A copper jaw that grips a fuse blade loses its force when warm, and this part keeps it pressed: about 135 N on each side, for years. The jaw's strap is 45 mm wide, with a gap of 2.2 mm beneath it. Its two leaves bulge to 61 mm over their outsides, then close in until their outer faces are 14 mm apart on the blade. They should be pressed between 35 and 49 mm above the strap's underside. Two plastic ribs under the strap leave 20.6 mm along the pole, and 72 mm is free across it. The part is slipped over the jaw before the jaw is screwed down. Each switch has six, so 120,000 are needed a year.

One bow under the strap can press both leaves and balance itself, with no fastening. I make it from spring steel strip, 2 x 20 mm, which fits the gap and the ribs; it is cut and formed, then hardened and tempered.

The flat is 46 mm long. The legs rise from bends of 8 mm inside radius, four thicknesses, and pass 0.5 mm outside the copper bulge. They then lean in and touch the leaves over a short flat about 43 to 45 mm above the strap's underside, near the middle of the grip. Their ends turn outward so that no edge digs into the copper.

The highest bending stress is in the flat: 135 N x 45 mm / (20 x 2² / 6) = 455 MPa, low for steel at 46 HRC. The shape given is the one on the blade; forming overbends the legs to give the preload.

The part in FreeCAD (millimetres):

```python
"""Jaw spring, as it sits on the blade; z = 0 is the underside of its flat, 2.2 mm below the strap's underside."""

from math import copysign, cos, radians, sin

import FreeCAD as App
import Part
from FreeCAD import Vector

BLADE_T = 6
STRAP_T = 4
SPRING_T, SPRING_W, SPRING_R, SPRING_FLAT, SPRING_SLOPE = 2, 20, 8, 46, 55
SPRING_INWARD = (SPRING_FLAT - BLADE_T) / 2 + SPRING_R - STRAP_T - (2 * SPRING_R + SPRING_T) * (1 - cos(radians(SPRING_SLOPE)))
SPRING_BENDS = [(90, 8.5), (SPRING_SLOPE, SPRING_INWARD / sin(radians(SPRING_SLOPE))), (-SPRING_SLOPE, 2.5), (-20, 2.5)]


def bent_section(flat, bends, radius, thick, under):
    """The +x half of a symmetric section of bent strip, whose flat middle has its underside at the height under."""
    faces = []
    tips = []
    for side in (-1, 1):
        z = under + thick * (1 + side) / 2
        end = Vector(flat / 2, 0, z)
        edges = [Part.makeLine(Vector(0, 0, z), end)]
        heading = 0
        for angle, length in bends:
            r = radius + thick / 2 - side * copysign(thick / 2, angle)
            # from the centre of the bend to the strip, at the start, middle and end of the bend
            start, half, stop = [
                Vector(sin(radians(a)), 0, -cos(radians(a))) * copysign(r, angle)
                for a in (heading, heading + angle / 2, heading + angle)
            ]
            centre = end - start
            edges.append(Part.Arc(end, centre + half, centre + stop).toShape())
            heading += angle
            run = centre + stop
            end = run + Vector(cos(radians(heading)), 0, sin(radians(heading))) * length
            edges.append(Part.makeLine(run, end))
        faces.append(edges)
        tips.append(end)
    lower, upper = faces
    tip = Part.makeLine(*tips)
    middle = Part.makeLine(Vector(0, 0, under + thick), Vector(0, 0, under))
    return Part.Face(Part.Wire(lower + [tip] + upper[::-1] + [middle]))


section = bent_section(SPRING_FLAT, SPRING_BENDS, SPRING_R, SPRING_T, 0)
section.translate(Vector(0, -SPRING_W / 2, 0))
half_spring = section.extrude(Vector(0, SPRING_W, 0))
spring = half_spring.fuse(half_spring.mirror(Vector(0, 0, 0), Vector(1, 0, 0))).removeSplitter()

result = spring
Part.show(result)
```
